Two belt drives in a robot arm each need their motor held so that a fitter can shift it about 4 mm along the belt, set the tension with a spring balance, and lock it. The motor has a 40 mm square flange, a 30 mm pilot and two M4 clearance holes on a 46 mm circle at 45° to the belt, and hangs through a window 46 mm long and 43 wide; from the window's middle, the wall round it has M4 threads 18 mm to each side along the belt and 25.5 across. One of the walls lies in a pocket 66 mm wide; belt pull peaks near 60 N, and 600 pieces a year are needed.

A flat plate does this, cut by laser from 5 mm S235. Steel gives the motor's two M4 screws sound threads in that thickness, and zinc plating protects it.

It measures 56 × 61 mm: wide enough to bear on the wall on both sides of the window, and still 5 mm narrower than the pocket. The motor's pilot sits in a 30.3 mm hole. Four slots, 5 mm wide and 4 between end centres, lie over the wall's threads and give the travel; the screws through them lock the plate.

A 4 mm hole near each end, on the belt's line, takes the hook of the spring balance, so the pull is straight and the plate doesn't skew. With a hole at both ends, the same plate serves either drive whichever way its belt runs. The threads are tapped in a jig after cutting.

The part in OpenSCAD (millimetres):

```openscad
// Motor slide. Slides on its slots; a spring balance, hooked in its end, sets the belt's tension.

$fn = 96;
eps = 0.01;

SLIDE_LONG = 56;
SLIDE_WIDE = 61;
SLIDE_THICK = 5;
SLIDE_SCREW_U = 18;
SLIDE_SCREW_V = 25.5;
SLIDE_TRAVEL = 4;
SLIDE_SLOT = 5;
HOOK_HOLE = 4;
HOOK_AT = 23.5;

// A 220 V AC servo motor with brake and absolute encoder, 100 W
SMALL_PILOT = 30;
SMALL_CIRCLE = 46;
SMALL_SCREW = 4;
SMALL_SCREWS = 2;

module oblong(wide, high, radius) {
    offset(r = radius)
        square([wide - 2 * radius, high - 2 * radius], center = true);
}

module slot(travel, wide) {
    hull()
        for (x = [-travel / 2, travel / 2])
            translate([x, 0]) circle(d = wide);
}

module motor_spots() {
    for (k = [0 : SMALL_SCREWS - 1])
        rotate(45 + 360 * k / SMALL_SCREWS)
            translate([SMALL_CIRCLE / 2, 0])
                children();
}

module motor_slide_blank() {
    difference() {
        linear_extrude(SLIDE_THICK)
            oblong(SLIDE_LONG, SLIDE_WIDE, 4);
        translate([0, 0, -eps])
            linear_extrude(SLIDE_THICK + 2 * eps) {
                circle(d = SMALL_PILOT + 0.3);
                for (u = [-1, 1], v = [-1, 1])
                    translate([u * SLIDE_SCREW_U, v * SLIDE_SCREW_V])
                        slot(SLIDE_TRAVEL, SLIDE_SLOT);
            }
    }
}

difference() {
    motor_slide_blank();
    translate([0, 0, -eps])
        linear_extrude(SLIDE_THICK + 2 * eps) {
            motor_spots() circle(d = SMALL_SCREW);
            for (x = [-HOOK_AT, HOOK_AT])
                translate([x, 0]) circle(d = HOOK_HOLE);
        }
}
```
